Sliding pegs hold the heavy platens of a press while people work at it. A spring inside an air cylinder pushes the peg out; air draws it back.

Measured from the outer face of the peg's housing:
- The guide bore is 40 and 78 deep. Behind it a 22 bore leads on to the cylinder.
- The rod's shoulder lies 87 deep when drawn back, with a stud M10 x 1.25, 19 long. Stroke 25.
- Drawn back, the peg mustn't stand proud of the face.
- Pushed out, it enters a 41 or 42 hole whose mouth is 3 to 6 beyond the face, and must engage by at least 15.
- Worst load: 54 kN across the peg, at the 6 gap.
- It must be possible to screw it on from the front.
- Forty a year.

Bending governs. With a 6 mm gap and 19 mm of engagement, 54 kN acts about 16 mm outside the housing's support. On a 39.9 mm shank that gives about 140 MPa, and 43 MPa in shear. I turn it from 42CrMo4, which carries this with a wide margin and resists bruising at the hole's edge.

The length is 87, so the tip is flush when drawn back and 25 out when sprung. The shank has 0.1 mm of play in its bore. Its tip is chamfered over 2 mm to find the hole.

Behind the shank, an 18 mm neck, 10 long, passes into the 22 bore towards the rod. The M10 x 1.25 thread is 22 deep, so the stud doesn't bottom before the shoulder seats.

Two 4 mm holes in the tip take a pin spanner, because a drawn-back peg offers nothing else to grip.

The part in build123d (millimetres):

```python
"""Peg. z = 0 seats on the rod's shoulder and z points out of the housing; drawn back, the tip at z = 87 is level with the housing's outer face."""

from collections import namedtuple
from build123d import *

PEG_D, PEG_L, PEG_NECK, PEG_NECK_L, PEG_STROKE = 40, 77, 18, 10, 25
AirCylinder = namedtuple("AirCylinder", "bore stroke width length bolt hole rod projection stud stud_length")  # ISO 21287
PEG_AIR = AirCylinder(32, PEG_STROKE, 47, 69, 16.25, 5.1, 12, 7, 10, 19)
ROD_PITCH = 1.25
PITCH = {3: 0.5, 4: 0.7, 5: 0.8, 6: 1, 8: 1.25, 10: 1.5, 12: 1.75, 16: 2, 20: 2.5, 24: 3, 32: 1.5, 36: 3, 56: 4}
UP = (0, 0, 1)
DOWN = (0, 0, -1)
ON = (Align.CENTER, Align.CENTER, Align.MIN)
Holes = namedtuple("Holes", "points along d depth tap thread pitch sink ream", defaults=(0, 0, 0, 0, False))


def tapped(points, along, size, thread, fine=0):
    """Threads of that depth, drilled three pitches deeper."""
    pitch = fine or PITCH[size]
    return Holes(points, along, size - pitch, thread + 3 * pitch, size, thread, pitch)


def drill(table):
    """Cuts a table of holes into the part that is being built."""
    for row in table:
        mouths = [Plane(origin=p, z_dir=row.along).location for p in row.points]
        with Locations(*mouths):
            Cylinder(row.d / 2, row.depth, align=ON, mode=Mode.SUBTRACT)
            if row.tap:
                Cylinder(row.tap / 2, row.thread, align=ON, mode=Mode.SUBTRACT)
            if row.sink:
                Cone(row.sink / 2, 0, row.sink / 2, align=ON, mode=Mode.SUBTRACT)
            with Locations((0, 0, row.depth)):
                Cone(row.d / 2, 0, 0.3 * row.d, align=ON, mode=Mode.SUBTRACT)


def turned(profile):
    """Revolves (diameter, z) corners about z."""
    with BuildSketch(Plane.XZ, mode=Mode.PRIVATE) as half:
        Polygon(*[(d / 2, z) for d, z in profile], align=None)
    revolve(half.sketch, Axis.Z)


PEG_SHANK, PEG_TIP = PEG_D - 0.1, PEG_NECK_L + PEG_L
PEG_OUTSIDE = [(PEG_NECK - 1, 0), (PEG_NECK, 0.5), (PEG_NECK, PEG_NECK_L), (PEG_SHANK - 2, PEG_NECK_L), (PEG_SHANK, PEG_NECK_L + 1), (PEG_SHANK, PEG_TIP - 2), (PEG_SHANK - 2, PEG_TIP)]
PEG_HOLES = [tapped([(0, 0, 0)], UP, PEG_AIR.stud, PEG_AIR.stud_length + 3, ROD_PITCH), Holes([(a * 11, 0, PEG_TIP) for a in (-1, 1)], DOWN, 4, 5)]  # for a pin spanner

with BuildPart() as part:
    turned([(0, 0), *PEG_OUTSIDE, (0, PEG_TIP)])
    drill(PEG_HOLES)

result = part.part
```
